The table of a desktop milling machine runs fore and aft on two 12 mm shafts with M5 threads in their ends; this part holds the shafts' front ends, the free end of the lead screw and the frame's two side rails. From a datum on its rear face, midway between the rails at their mid-height, the rails (20 x 40 mm, M5 ports 10 mm above and below centre) lie at ±227 mm, the shafts at ±105 mm and 7 mm up, and the screw's 22 x 7 mm bearing with a 1.2 mm wave washer at 0 and 3 mm up; cover fittings take screws of up to 4.2 mm at ±186 mm (13 mm down, 1 mm up), ±135 and ±55 mm (1 mm up) and ±268 mm (level), and cables are laid in with their plugs on at ±246 mm, 10 mm down. The table passes 22 mm above the datum, drawer rails lie 21 mm below it, the sheet pan clamped under the side rails reaches under this part 20 mm below it, the table's stop presses with 210 N shared between the shafts, and 200 are made a year.

The part has to line up three axes and fit in a 42 mm high gap, between the table and the pan. I mill it from 12 mm 6061 plate, 552 x 40 mm, which leaves 2 mm above and 1 mm below, over the drawer rails. At the side rails it lies flush on the pan with no gap, so its lower edge mustn't stand below theirs.

The shaft seats are 5 mm deep, with clearance holes behind them for M5 end screws. The bearing seat is 8.2 mm deep for the bearing and its washer, and leaves a 3.8 mm floor. All three seats are bored from the rear face in one clamping, so their spacing doesn't depend on re-clamping.

At the stop each shaft position takes 105 N, 122 mm from the rail. The moment is the same all the way between the shafts, and across the 18 mm left beside the bearing seat it gives 105 x 122/432 = 30 MPa, far below yield.

The cables pass through two 16 mm notches, open at the bottom, because a closed hole would have to be as large as the plugs. The notches lie outside the rails, away from this bending.

CAD program (OpenSCAD, mm):

```openscad
// Front plate. Its rear face lies on y = 0, and the brief's datum at x = 0, z = 98.

$fn = 96;
eps = 0.01;

SIDE_X = 286;
WALL = 3;
BASE_THINNING = 0.25;
BLOCK_HOLE = 15;
SHELF_SCREW_XS = [-135, -55, 55, 135];
PLATE = 12;
UPRIGHT_X = 205;
CELL = 20;
RAIL_Z = 98;
FRONT_X = 276;
RAIL_X = UPRIGHT_X + PLATE + CELL / 2;
PORTS = [-CELL / 2, CELL / 2];
SIDES = [1, -1];
// open notches in the front cross plate, into which the cables are laid
DUCT_X = 246;
DUCT_Z = 88;
DUCT_W = 16;
FASCIA_SCREW_X = 186;
FASCIA_SCREW_Z = 92;
FASCIA_SCREW_PITCH = 14;
FASCIA_SCREWS = [for (k = SIDES, j = SIDES) [k * FASCIA_SCREW_X, FASCIA_SCREW_Z + j * FASCIA_SCREW_PITCH / 2]];
SCREW_D = 10;
BEARING_D = 22;
BEARING_W = 7;
WAVE_HEIGHT = 1.2;
HOLDER_H = 19;
SHAFT_SEAT = 5;
LEAD_IN = 0.5;
BUSH_12_SHAFT = 12;
BUSH_12_HEIGHT = 15;
TABLE_Z = 132;
Y_SHAFT_X = 105;
SADDLE_Z = TABLE_Z - PLATE;
Y_SHAFT_Z = SADDLE_Z - BUSH_12_HEIGHT;
Y_SCREW_Z = SADDLE_Z - HOLDER_H;
CLEAR_4 = 4.5;
CLEAR_5 = 5.5;
INNER_X = SIDE_X - WALL;
BASE_INNER_X = INNER_X + BASE_THINNING;
SHELF_SCREWS = [for (x = SHELF_SCREW_XS) [x, FASCIA_SCREW_Z + FASCIA_SCREW_PITCH / 2]];

// Places (x, z) on the rear face, with z pointing out of it.
module at(places) {
    for (p = places)
        translate([p[0], 0, p[1]])
            rotate([-90, 0, 0])
                children();
}

module drill(places, d, depth = PLATE + eps) {
    at(places)
        translate([0, 0, -depth])
            cylinder(d = d, h = depth + eps);
}

// A fitting bore with its lead-in.
module seat(places, d, depth) {
    drill(places, d, depth);
    at(places)
        translate([0, 0, -LEAD_IN])
            cylinder(r1 = d / 2, r2 = d / 2 + LEAD_IN + eps, h = LEAD_IN + eps);
}

function toward(p, q) = [q[0] - p[0], q[1] - p[1]] / norm([q[0] - p[0], q[1] - p[1]]);

// The arc in a square corner p = (u, v, corner radius), between its neighbours a and b.
function corner_arc(a, p, b) =
    let (u = toward(p, a), v = toward(p, b), r = p[2], c = [p[0], p[1]] + r * (u + v), n = $fn / 4)
    [for (i = [0 : n]) c - r * (cos(90 * i / n) * v + sin(90 * i / n) * u)];

// An outline through (u, v, corner radius), with square corners.
module rounded(points) {
    n = len(points);
    polygon([
        for (i = [0 : n - 1])
            each corner_arc(points[(i + n - 1) % n], points[i], points[(i + 1) % n])
    ]);
}

// The blind seat of the far bearing and its wave washer, in an end plate that comes off.
module floating_end(places) {
    seat(places, BEARING_D, BEARING_W + WAVE_HEIGHT);
    drill(places, SCREW_D);
}

module shaft_ends(places, d) {
    seat(places, d, SHAFT_SEAT);
    drill(places, CLEAR_5);
}

edge = [
    [DUCT_X - DUCT_W / 2, RAIL_Z - CELL, 2],
    [DUCT_X - DUCT_W / 2, DUCT_Z + DUCT_W / 2, 7],
    [DUCT_X + DUCT_W / 2, DUCT_Z + DUCT_W / 2, 7],
    [DUCT_X + DUCT_W / 2, RAIL_Z - CELL, 2],
    [FRONT_X, RAIL_Z - CELL, 3],
    [FRONT_X, RAIL_Z + CELL, 3]
];

difference() {
    rotate([90, 0, 0])
        linear_extrude(height = PLATE)
            rounded([
                each edge,
                for (i = [len(edge) - 1 : -1 : 0]) [-edge[i][0], edge[i][1], edge[i][2]]
            ]);

    drill([for (k = SIDES, z = PORTS) [k * RAIL_X, RAIL_Z + z]], CLEAR_5);
    shaft_ends([for (k = SIDES) [k * Y_SHAFT_X, Y_SHAFT_Z]], BUSH_12_SHAFT);
    floating_end([[0, Y_SCREW_Z]]);
    drill([
        each FASCIA_SCREWS,
        each SHELF_SCREWS,
        for (k = SIDES) [k * (BASE_INNER_X - BLOCK_HOLE), RAIL_Z]
    ], CLEAR_4);
}
```
